- Bottom of a diffusion pump's boiler: it passes heat into the oil and carries the jet stack.
- Datum: the plane of a shoulder in the shell, and the pump's axis.
- Shell, 304L: bored to 86.3 mm below the shoulder, 84.9 mm above; wall 1.3 mm beside the floor. The joint is reached from below.
- Heater: flat ring, 76 mm outside, 22 mm inside, 350 W. A central M6 stud on the floor clamps it with 600 N.
- Jet stack: stands on a bell, 77 mm inside with a 1 mm wall, its rim in the datum plane. Six oil notches, 6 mm wide and 3 mm high, start 30° from the foreline. A seventh, 8.3 × 3.5 mm, lies opposite the foreline.
- The stack must face one way only. If it is turned wrongly, the barrel must not seat; 1.9 mm is free above the stack.
- Vacuum above, atmosphere below; silicone oil at 250 °C.
- 400 a year.

Heat has to pass quickly through a plate that also holds back the atmosphere. The floor is turned from 304L, milled on top and ground flat below for the heater.

Six radial oil ways, 6 mm wide, leave 4 mm of metal. At 350 W / 41.6 cm² = 8.4 W/cm², the drop through them is 84,000 × 0.004 / 16 = 21 K. The atmosphere bends that thickness with 1.24 × 0.1 × 43² / 4² = 14 MPa. The stud adds at most 3 × 600 / (2π × 4²) × (1.3 × ln(43/3) + 1) = 80 MPa, which hot 304L bears.

Between the oil ways the floor stands 3 mm higher, as a 76.2 mm plateau that centres the bell. An 8 mm key runs out from it opposite the foreline. It enters the wide notch but none of the 6 mm ones, so a wrongly turned stack rides up on 3 mm of key and stops the barrel.

Outside the 77 mm heater pad the rim thins to a 1.5 mm lip, close to the shell's 1.3 mm, so both melt evenly in the weld.

The part in FreeCAD (millimetres):

```python
"""Boiler floor, oil side up. z = 0 is the heater pad, 4 mm below the shoulder's plane; the foreline lies towards +X."""

import FreeCAD as App
import Part
from FreeCAD import Vector

FLOOR_RIM = 4
FLOOR_T = 7
PLATEAU_D = 76.2
SEAT_D, SEAT_PLAY = 86.3, 0.2  # the shell is bored from below to a shoulder for the floor
PAD_D, WELD_LIP = 77, 1.5  # round its heater pad the floor is thinned to match the shell
CHANNELS, CHANNEL_W, CHANNEL_START = 6, 6, 30  # oil ways in the floor, in line with the bell's notches
KEY_W, KEY_R = 8, 41.5  # the key aims the jet stack's ejector at the foreline and enters none of the bell's 6 mm notches

ORIGIN, Z = Vector(0, 0, 0), Vector(0, 0, 1)


def section(points):
    """Half section through (radius, z) points, to be revolved."""
    corners = [Vector(r, 0, z) for r, z in points]
    return Part.Face(Part.makePolygon(corners + corners[:1]))


def floor_underside():
    lip = FLOOR_RIM - WELD_LIP
    return [(PAD_D / 2, 0), (PAD_D / 2 + lip, lip), ((SEAT_D - SEAT_PLAY) / 2, lip)]


floor = section(
    [(0, 0), *floor_underside(), ((SEAT_D - SEAT_PLAY) / 2, FLOOR_RIM), (0, FLOOR_RIM)]
).revolve(ORIGIN, Z, 360)

height = FLOOR_T - FLOOR_RIM
base = Vector(0, 0, FLOOR_RIM)

key = Part.makeCylinder(KEY_R, height, base).common(
    Part.makeBox(PLATEAU_D, KEY_W, height, Vector(-PLATEAU_D, -KEY_W / 2, FLOOR_RIM))
)

# the seam lies in an oil way, which removes it
plateau = Part.makeCylinder(PLATEAU_D / 2, height, base).rotated(ORIGIN, Z, CHANNEL_START)

# the cutter's run-out beside the key, turned so that its seam is outside the plateau
run_outs = [
    Part.makeCylinder(CHANNEL_W / 2, height, Vector(PLATEAU_D / 2, y, FLOOR_RIM)).rotated(ORIGIN, Z, 180)
    for y in (-(KEY_W + CHANNEL_W) / 2, (KEY_W + CHANNEL_W) / 2)
]
plateau = plateau.cut(run_outs).fuse(key)

for i in range(CHANNELS):
    channel = Part.makeBox(PLATEAU_D, CHANNEL_W, height, Vector(0, -CHANNEL_W / 2, FLOOR_RIM))
    plateau = plateau.cut(channel.rotated(ORIGIN, Z, CHANNEL_START + i * 360 / CHANNELS))

result = floor.fuse(plateau).removeSplitter()
Part.show(result)
```
